- In a robot's forked forearm a 20 mm torch cable passes between two belts and under their motors, whose undersides lie 28 mm above the passage's axis. This piece shuts its passage off from them.
- Datum: the forearm's rear mounting face, distances forward.
- Rear hole: 56 mm in diameter, free from 11 to 20 mm. The piece goes in through it.
- Front hole: 58 mm, in a wall from 155 to 163 mm. A rubber sleeve there seals on a 54 mm outside.
- Keep a 50 mm passage.
- Two 8 mm motor leads leave it, one on each side, 70 mm from the datum and 35° below the horizontal. Their plugs, up to 17 mm across, stay on. Slit grommets for 36 × 18 mm openings close round the leads.
- Loads: cable rubbing and grommet pressure. Warm, dusty air.
- 80 a year.

A moulding tool does not pay at 80 a year, and a plain tube would need a collar and two slanted windows added. Sintered PA12 gives all of these in one piece, insulates, and stands up to a rubbing cable.

The body is 54 mm outside and 50 mm inside, so the wall is 2 mm. It slips through the 56 mm rear hole and fits the front sleeve. For its first 10 mm the outside grows to 55.6 mm, which leaves 0.2 mm a side for glue in the rear hole, and a short cone leads down to the body. The tube is 155 mm long, from 12 to 167 mm, so its front end stands just clear of the sealing sleeve.

The windows are 36 × 18 mm with 8 mm corners, long side along the tube, so a 17 mm plug can tip through. The bore's front edge is rounded by 1.2 mm, where the cable bends out into the fork.

The part in CadQuery (millimetres):

```python
"""Fork tube. It shuts the torch cable's passage off from the wrist motors and belts. The two leads pass its windows with their plugs on.
x runs forward along the passage's axis, with the forearm's rear mounting face at x = 215, and z points up."""

import cadquery as cq

PASSAGE = 50
ROOT_X = 215
CROTCH_X = 378
FORK_TUBE = (ROOT_X + 12, CROTCH_X + 4)
FORK_TUBE_D = 54
LEAD_PORT = (285, 35)
PORT_WINDOW = (36, 18)


def lead_port(side):
    """The frame of the window by which a wrist motor's lead leaves the fork tube, along y."""
    return cq.Location((LEAD_PORT[0], 0, 0), (1, 0, 0), side * (90 - LEAD_PORT[1]) - 90)


port_window = (
    cq.Workplane("XZ", origin=(0, 10, 0))
    .rect(*PORT_WINDOW)
    .extrude(-(FORK_TUBE_D - 10))
    .edges("|Y")
    .fillet(PORT_WINDOW[1] / 2 - 1)
)

(start, end), collar = FORK_TUBE, PASSAGE + 5.6
tube = (
    cq.Workplane("XY")
    .polyline([
        (start, PASSAGE / 2),
        (start, collar / 2),
        (start + 10, collar / 2),
        (start + 12, FORK_TUBE_D / 2),
        (end, FORK_TUBE_D / 2),
        (end, PASSAGE / 2),
    ])
    .close()
    .revolve(360, (0, 0, 0), (1, 0, 0))
)
tube = tube.faces(">X").edges(cq.selectors.RadiusNthSelector(1)).fillet(0.5)
tube = tube.faces(">X").edges(cq.selectors.RadiusNthSelector(0)).fillet(1.2)

for side in (-1, 1):
    tube = tube.cut(cq.Workplane(obj=port_window.val().moved(lead_port(side))))

result = tube
```
